Two of the four fans on a 61 g pocket drone turn anticlockwise, seen from above. This part is their rotor; 40,000 are needed a year.

Datum: the motor's axis, at the top of the flange round the motor's foot, z up.

- Seat on that flange (11.2 mm across) and grip the motor's turning steel bell, 10 mm across, which ends at z = 7.8.
- Run in a fixed duct of 30.6 mm bore, above struts whose tops lie at z = -0.3.
- Keep every blade below z = 7.7, the top of the case.
- Blow downward: 16 g of lift at about 24,000 rpm for 1.3 mN m, and 26 g for 2.1 mN m. The motor's peak is 2.6 mN m.
- Run true on the bell without machining after forming.
- Work in dry air.

Lift in a short duct calls for a small tip gap and a true hub. The rotor is 29.8 mm across, which leaves 0.4 mm all round.

It is moulded in polycarbonate. Six blades stand about 60° steep at the hub and 38° at the tip, because the air meets the slower root more steeply. They do not overlap in plan, so the mould can open straight along the axis. Above and between them the hub's outside widens toward the foot by 0.6° a side. Beneath each blade, where only the lower half of the mould can form it, that slope would be an undercut of about 0.06 mm, so there a shallow land widens upward instead, by 0.6° a side from 12.18 mm across at the foot. The land covers up to 0.15 mm of the 0.25 mm fillet under the blade's root. The root can spare it: at 30,600 rpm, for 26 g of lift, a blade pulls with about 9 N on 7 mm², or 1.3 MPa, and polycarbonate bears some 60 MPa. Each blade is up to 1.15 mm thick, to let the melt reach the tip, and thins to 0.5 mm at the nose and 0.4 mm at the tail.

The hub is an open sleeve, 7.4 mm high and 12 mm across. Its bore has draft, so six straight ribs do the centring, with 0.02 mm of interference on the bell. Adhesive between them carries the torque: 2.6 mN m at 5 mm radius is only 0.5 N. A flared mouth at the foot guides the hub on.

The model, in build123d:

```python
"""Impeller CCW."""

import math
from build123d import *

DRAFT = 0.6
ROOT_R = 0.25
BELL_D = 10
FAN_D, HUB_H, HUB_RIB_W, BLADES = 29.8, 7.4, 0.8, 6
HUB_PRESS = 0.02                    # only centres the hub, with 7 MPa at most; adhesive carries the torque
HUB_STEP = (10.8, 0.15)             # the sunk ring round the bell: diameter and depth
HUB_D = 12                          # the least wall that fills in polycarbonate
# The land beneath a blade widens upward, so that the lower mould half draws off it: diameter at the foot, and outline (y, z)
LAND_D = 12.18
LAND = [(-2.3, -0.5), (2.8, -0.5), (2.3, 6.6), (1.7, 6.6), (-1.7, 0.6), (-2.2, 0.6)]
BLADE = [
    (5.2, (1.6, 6.6), (-1.5, 0.6), 0.3),
    (7.6, (1.9, 6.6), (-2.4, 0.8), 0.35),
    (10.1, (2.0, 6.5), (-3.3, 1.0), 0.4),
    (12.6, (2.2, 6.4), (-3.7, 1.2), 0.4),
    (15.1, (2.4, 6.2), (-3.9, 1.4), 0.4),
]
AEROFOIL = [(0, 0.5), (0.15, 1.05), (0.4, 1.15), (0.65, 1.1), (0.85, 1), (1, 0.4)]
UP = (Align.CENTER, Align.CENTER, Align.MIN)
DOWN = (Align.CENTER, Align.CENTER, Align.MAX)


def blade_arc(row):
    """Three points of a blade section's camber line."""
    _, lead, trail, camber = row
    chord = (Vector(lead) - Vector(trail)).normalized()
    return lead, ((lead[0] + trail[0]) / 2 - chord.Y * camber, (lead[1] + trail[1]) / 2 + chord.X * camber), trail


def blade_section(row):
    """An aerofoil laid along the camber line: round at the nose, and tapering to a thin tail."""
    camber = Edge.make_three_point_arc(*blade_arc(row))
    back, face = ([camber @ share + (camber % share).rotate(Axis.Z, side) * thick / 2 for share, thick in AEROFOIL] for side in (-90, 90))
    with BuildSketch() as s:
        with BuildLine():
            flanks = Spline(*back), Spline(*face)
            TangentArc(back[-1], face[-1], tangent=flanks[0] % 1)
            TangentArc(face[0], back[0], tangent=-(flanks[1] % 0))
        make_face()
    return s.sketch


taper = HUB_H * math.tan(math.radians(DRAFT))
with BuildPart() as blade:
    loft([Plane.YZ.offset(row[0]) * blade_section(row) for row in BLADE])
    Cylinder(FAN_D / 2, 3 * HUB_H, rotation=(0, 0, 180), mode=Mode.INTERSECT)
with BuildPart() as land:
    with BuildSketch(Plane.YZ.offset(HUB_D / 2)):
        Polygon(*LAND, align=None)
    extrude(amount=1, both=True)
    Cone(LAND_D / 2, LAND_D / 2 + taper, HUB_H, rotation=(0, 0, 180), align=UP, mode=Mode.INTERSECT)
with BuildPart() as p:
    Cone(HUB_D / 2 + taper, HUB_D / 2, HUB_H, rotation=(0, 0, 30), align=UP)
    fillet(p.edges().sort_by(Axis.Z)[-1], 0.2)
    with PolarLocations(0, BLADES):
        add(blade.part)
    roots = p.edges().filter_by(GeomType.BSPLINE).filter_by(lambda e: all(math.hypot((e @ t).X, (e @ t).Y) < HUB_D / 2 + ROOT_R for t in (0, 1)))
    fillet(roots, ROOT_R)
    with PolarLocations(0, BLADES):
        add(land.part)
    Cone(BELL_D / 2 + taper, BELL_D / 2, HUB_H, rotation=(0, 0, 30), align=UP, mode=Mode.SUBTRACT)
    with BuildSketch():     # straight ribs in the drafted bore grip the bell
        with PolarLocations(BELL_D / 2, BLADES):
            Rectangle(HUB_RIB_W, HUB_RIB_W)
        Circle((BELL_D - HUB_PRESS) / 2, mode=Mode.SUBTRACT)
    extrude(amount=HUB_H)
    Cone(BELL_D / 2 + 0.3, BELL_D / 2 - 0.1, 0.8, rotation=(0, 0, 30), align=UP, mode=Mode.SUBTRACT)
    with Locations((0, 0, HUB_H)):
        Cylinder(HUB_STEP[0] / 2, HUB_STEP[1], rotation=(0, 0, 30), align=DOWN, mode=Mode.SUBTRACT)

result = p.part
```
